- One of four like bars in a scissor lift. Two stand on the base plate and two hang under the deck. Each holds one arm's fixed pivot and guides another arm's roller.
- Datum: the pivot's axis, 18 mm from the mounting face, for a 10 mm pin.
- Roller: 19 mm diameter, 11 wide, its axis also 18 mm from the face. It travels from 297 to 313 mm from the pivot.
- The plates have 6.6 mm holes for M6 screws at 40, 160 and 255 mm from the pivot.
- Bush flanges on both sides leave 10.2 mm for the bar's thickness.
- With the lift down, the plates are 103 mm apart and two bars face each other.
- Loads: about 1,050 N on the pin; up to 450 N on the roller, towards or away from the plate.
- 800 a year.

Pivot and roller track must keep their height and distance to each other, or the deck tilts. I put both in one bar and finish them in one set-up after laser cutting.

The roller can press either way, so the track is a closed slot, not a ledge. It is 19.2 mm wide for the 19 mm roller and lets its centre run from 294 to 316 mm. About 8 mm of steel is left around it. Taken as a beam over the 41 mm slot, that land sees 450 × 41 / 8 = 2.3 N m, or about 20 MPa.

The bar is 10 mm S355, which just fits between the bush flanges. Rolled plate of that size can be several tenths thicker, so the bar is ground to 10.1 mm at most before pivot and track are finished. Both ends are 36 mm high, so two facing bars leave 31 mm between them. Between the ends I cut the bar down to 14 mm. That saves about 0.4 kg and still gives the M6 screws, which come through the plate, full threads.

CAD program (CadQuery, mm):

```python
"""Lift rail. Pivot eye and roller track in one bar; it stands on y = 0, with the pivot's axis at x = -160, y = 18."""

import cadquery as cq

PIVOT_X = -160
PIVOT_H = 18
PIN_D = 10
RAIL_T, RAIL_WAIST, RAIL_SCREWS_X, TRACK_X = 10, 14, (-120, 0, 95), (134, 156)
ROLLER_D = 19
TRACK_PLAY = 0.2


def level(z):
    """Sketch in x and y; extrudes upward."""
    return cq.Workplane("XY", origin=(0, 0, z))


def rail_track():
    return (
        level(-RAIL_T / 2)
        .center(sum(TRACK_X) / 2, PIVOT_H + TRACK_PLAY / 2)
        .slot2D(TRACK_X[1] - TRACK_X[0] + ROLLER_D + TRACK_PLAY, ROLLER_D + TRACK_PLAY)
        .extrude(RAIL_T)
    )


x0, x1, top = PIVOT_X - PIVOT_H, TRACK_X[1] + PIVOT_H, 2 * PIVOT_H
eye, track = PIVOT_X + PIVOT_H, TRACK_X[0] - PIVOT_H

# All corners are rounded except the two on y = 0
rail = (
    level(-RAIL_T / 2)
    .polyline([
        (x0, 0), (x1, 0), (x1, top), (track, top),
        (track - 8, RAIL_WAIST), (eye + 8, RAIL_WAIST), (eye, top), (x0, top),
    ])
    .close()
    .extrude(RAIL_T)
    .edges("|Z and (not <Y)")
    .fillet(8)
)

pin_hole = level(-RAIL_T / 2).center(PIVOT_X, PIVOT_H).circle(PIN_D / 2).extrude(RAIL_T)
screw_holes = (
    cq.Workplane("XZ")
    .pushPoints([(x, 0) for x in RAIL_SCREWS_X])
    .circle(6 / 2)
    .extrude(-RAIL_WAIST)
)

result = rail.cut(pin_hole).cut(rail_track()).cut(screw_holes)
```
